Behind a servo motor's housing, this section carries brake, rear bearing and resolver, and closes to IP54; 1,500 a year. From the joint rearward: the housing, a 60 mm square with fluted corners, is bored 53 mm and has four M3 threads on a 59 mm circle; the 47.9 mm brake ends at 6.5 mm, with three M3 screws on a 42 mm circle and 2.2 N m; a 10 x 26 x 8 mm bearing with 40 N starts at 8.5 mm, slides, and has a wave washer between it and the brake; the resolver's flange, 37 mm across and 4 mm thick, starts at 17 mm and is turned to zero; the shaft ends at 37.7 mm. Phase, brake and sensor leads come over the brake, pass through this section in sleeves of 4.4, 3 and 3 mm and leave through the top, 26 mm back, under an outlet block with two M2.5 screws, 22 mm apart and 24 mm back. The resolver's three clamps and the motor's earth lug each take an M3 screw on a 42.8 mm circle. A cover with a 48.9 mm spigot and four M3 screws on a 54.6 mm circle closes the rear.

Everything on this end of the shaft must be coaxial with the housing. I saw blanks from a solid aluminium extrusion with the housing's outline, so the outside needs no milling. Spigot, brake nest and bearing seat are turned in one chucking, and the resolver's seat while the spigot is held.

The section is 38 mm long, just enough to cover the shaft's end. The 26 mm seat is open at both ends and 10.5 mm long: 2 mm for the washer, 8 mm for the bearing and 0.5 mm to slide. The resolver's seat is 3.5 mm deep, so its flange stands 0.5 mm proud for clamping.

Three separate holes beside that seat keep the phases apart from the low-voltage leads. A 12 x 10 mm window lets them out on top. The long M3 screws sit in counterbores, which leave about 1 mm of wall at the rounded shoulders. As drawn, the rear edge's 0.7 mm chamfer thins that wall to 0.3 mm at the mouth; the chamfer must shrink to 0.3 mm before the part is made, which leaves 0.7 mm. An O-ring groove in the spigot seals the joint.

The part in FreeCAD (millimetres):

```python
"""Rear shield. The joint with the housing is z = 0; z runs rearward and y up.

SEAM_Y, BODY_LENGTH and BLOCK_SCREW_Y count from the motor's front flange face, 124 mm ahead of the joint.
"""

import FreeCAD as App
import Part
from FreeCAD import Vector
from math import cos, radians, sin

PITCH = {2.5: 0.45, 3: 0.5, 4: 0.7, 5: 0.8}
CLEARANCE = {2.5: 2.9, 3: 3.4, 4: 4.5}
TAP_RUNOUT = 3  # pitches of drilled hole under a blind thread
LEAD_IN, EDGE = 0.5, 0.3
SPIGOT_PLAY = 0.02
RING_GROOVE_W = 1.5
RING_GROOVE_DEPTH = 0.75
FRAME = 60
FLUTE_FLOOR, FLUTE_R, SHOULDER_R = 19, 5.5, 5
SEAM_Y, BODY_LENGTH = 124, 162
TIE_ANGLES = (60, 150, 240, 330)
SHIELD_TIE_R = 29.5  # the screws to the housing stand far enough in for their counterbores to leave the shoulders a wall
TIE_BORE_D = 6.2
REAR_BEARING = (10, 26, 8, 15.1, 15.7)
WAVE_GAP = 2
PROBE_R = 22.3
PROBE_ANGLE = 75
REAR_BORE = 53
BRAKE_D = 48
BRAKE_R = 21
BRAKE_ANGLES = (30, 150, 270)
BRAKE_THREAD = 9.5
NEST_Z = 6.5  # how far behind the seam the brake stands in the rear shield
SHIELD_L, SHIELD_EDGE = BODY_LENGTH - SEAM_Y, 0.7
SHIELD_SPIGOT_H, BEARING_FLOAT = 5, 0.5  # the rear bearing's room toward the resolver, of which tolerances, end play and cold leave 0.1
RESOLVER_Z, ROOM_D = NEST_Z + WAVE_GAP + REAR_BEARING[2] + BEARING_FLOAT, 49
FLOOR_Z = RESOLVER_Z + 3.5
SHIELD_BORE_DEPTH = 4
PHASE_WAY = (-5, 21.1)
BRAKE_WAY = (0, 21.4)
PHASE_LINER = (4.4, 3.8)
THIN_LINER = (3, 2.4)
LINER_PLAY = 0.2
WINDOW_W, WINDOW_L, WINDOW_R, WINDOW_Z = 12, 10, 3, 26  # under the outlet block
FLOOR_R = 21.4
CLAMP_ANGLES = (50, 170, 290)
EARTH_ANGLE = 138
FLOOR_THREAD = 6
RESOLVER_D = 37
COVER_R = 27.3
COVER_ANGLES = (30, 120, 210, 300)
COVER_THREAD = 7
BLOCK_SCREW_X, BLOCK_SCREW_Y, BLOCK_M = 11, 148, 2.5
BLOCK_THREAD = 5
X, Y, Z = Vector(1, 0, 0), Vector(0, 1, 0), Vector(0, 0, 1)


def polar(radius, angle):
    return radius * cos(radians(angle)), radius * sin(radians(angle))


def ring(radius, angles, z=0):
    return [Vector(*polar(radius, a), z) for a in angles]


def drilled_depth(size, thread):
    return thread + TAP_RUNOUT * PITCH[size]


def tapped_holes(places, size, thread, direction):
    """Blind tapped holes that run from their places into the part, as a list of cylinders to cut."""
    holes = []
    for place in places:
        holes.append(Part.makeCylinder(size / 2, thread, place, direction))
        holes.append(Part.makeCylinder((size - PITCH[size]) / 2, drilled_depth(size, thread), place, direction))
    return holes


def half_section(points):
    """The (radius, z) outline of a turned piece, ready to revolve."""
    corners = [Vector(r, 0, z) for r, z in points]
    return Part.Face(Part.makePolygon(corners + corners[:1]))


def ring_groove(radius, middle):
    """An O-ring's groove in a spigot, as points of an outline that runs toward +z."""
    front, rear, floor = middle - RING_GROOVE_W / 2, middle + RING_GROOVE_W / 2, radius - RING_GROOVE_DEPTH
    return [(radius, front), (floor, front), (floor, rear), (radius, rear)]


def end_edges(part, z):
    return [e for e in part.Edges if all(abs(v.Z - z) < 1e-6 for v in e.Vertexes)]


def body_outline():
    side, floor = FRAME / 2, FLUTE_FLOOR
    flat = floor - SHOULDER_R
    shoulder = side - SHOULDER_R
    flute = floor + FLUTE_R
    bulge, hollow = SHOULDER_R * cos(radians(45)), FLUTE_R * cos(radians(45))
    quarter = [
        Part.LineSegment(Vector(side, -flat, 0), Vector(side, flat, 0)),
        Part.Arc(Vector(side, flat, 0), Vector(shoulder + bulge, flat + bulge, 0), Vector(shoulder, floor, 0)),
        Part.LineSegment(Vector(shoulder, floor, 0), Vector(flute, floor, 0)),
        Part.Arc(Vector(flute, floor, 0), Vector(flute - hollow, flute - hollow, 0), Vector(floor, flute, 0)),
        Part.LineSegment(Vector(floor, flute, 0), Vector(floor, shoulder, 0)),
        Part.Arc(Vector(floor, shoulder, 0), Vector(flat + bulge, shoulder + bulge, 0), Vector(flat, side, 0)),
    ]
    edges = [c.toShape().rotated(Vector(), Z, a) for a in (0, 90, 180, 270) for c in quarter]
    return Part.Face(Part.Wire(edges))


def shield_front_bore():
    """From the front: the brake's nest, and the bearing's seat, which is open at both ends."""
    nest, bearing = BRAKE_D / 2, REAR_BEARING[1] / 2
    return [(nest + LEAD_IN, -SHIELD_SPIGOT_H), (nest, LEAD_IN - SHIELD_SPIGOT_H), (nest, NEST_Z), (bearing, NEST_Z)]


def shield_rear_bore():
    """From the rear: resolver room, resolver seat and the bearing's lead-in."""
    room, resolver, bearing = ROOM_D / 2, RESOLVER_D / 2, REAR_BEARING[1] / 2
    return [(room + LEAD_IN, SHIELD_L), (room, SHIELD_L - LEAD_IN), (room, FLOOR_Z), (resolver + EDGE, FLOOR_Z), (resolver, FLOOR_Z - EDGE),
            (resolver, RESOLVER_Z), (bearing + LEAD_IN, RESOLVER_Z), (bearing, RESOLVER_Z - LEAD_IN)]


SENSOR_WAY = polar(PROBE_R, PROBE_ANGLE)
PASSAGES = [(PHASE_WAY, PHASE_LINER[0]), (BRAKE_WAY, THIN_LINER[0]), (SENSOR_WAY, THIN_LINER[0] + LINER_PLAY)]

spigot = (REAR_BORE - SPIGOT_PLAY) / 2
shield = body_outline().extrude(Z * SHIELD_L)
shield = shield.makeChamfer(EDGE, end_edges(shield, 0))
shield = shield.makeChamfer(SHIELD_EDGE, end_edges(shield, SHIELD_L))
# The spigot centres the shield in the housing, and the brake in itself
shield = shield.fuse(half_section([
    (0, 0), (0, -SHIELD_SPIGOT_H), (spigot - LEAD_IN, -SHIELD_SPIGOT_H), (spigot, LEAD_IN - SHIELD_SPIGOT_H),
    *ring_groove(spigot, -SHIELD_SPIGOT_H / 2), (spigot, 0)]).revolve(Vector(), Z, 360)).removeSplitter()
shield = shield.cut(half_section([
    (0, SHIELD_L), *shield_rear_bore(), *shield_front_bore()[::-1], (0, -SHIELD_SPIGOT_H)]).revolve(Vector(), Z, 360))

for place in ring(SHIELD_TIE_R, TIE_ANGLES, SHIELD_L):
    shield = shield.cut(Part.makeCylinder(CLEARANCE[3] / 2, SHIELD_L, place, -Z))
    shield = shield.cut(Part.makeCylinder(TIE_BORE_D / 2, SHIELD_BORE_DEPTH, place, -Z))
for way, d in PASSAGES:
    shield = shield.cut(Part.makeCylinder(d / 2, FLOOR_Z - NEST_Z, Vector(*way, NEST_Z)))

holes = tapped_holes(ring(BRAKE_R, BRAKE_ANGLES, NEST_Z), 3, BRAKE_THREAD, Z)
holes += tapped_holes(ring(FLOOR_R, (*CLAMP_ANGLES, EARTH_ANGLE), FLOOR_Z), 3, FLOOR_THREAD, -Z)
holes += tapped_holes(ring(COVER_R, COVER_ANGLES, SHIELD_L), 3, COVER_THREAD, -Z)

window = Part.makeBox(WINDOW_W, FRAME / 4, WINDOW_L, Vector(-WINDOW_W / 2, FRAME / 4, WINDOW_Z - WINDOW_L / 2))
window = window.makeFillet(WINDOW_R, [e for e in window.Edges if e.BoundBox.YLength > FRAME / 8])
shield = shield.cut(window)
holes += tapped_holes([Vector(x, FRAME / 2, BLOCK_SCREW_Y - SEAM_Y) for x in (-BLOCK_SCREW_X, BLOCK_SCREW_X)], BLOCK_M, BLOCK_THREAD, -Y)
for hole in holes:
    shield = shield.cut(hole)

result = shield.removeSplitter()
Part.show(result)
```
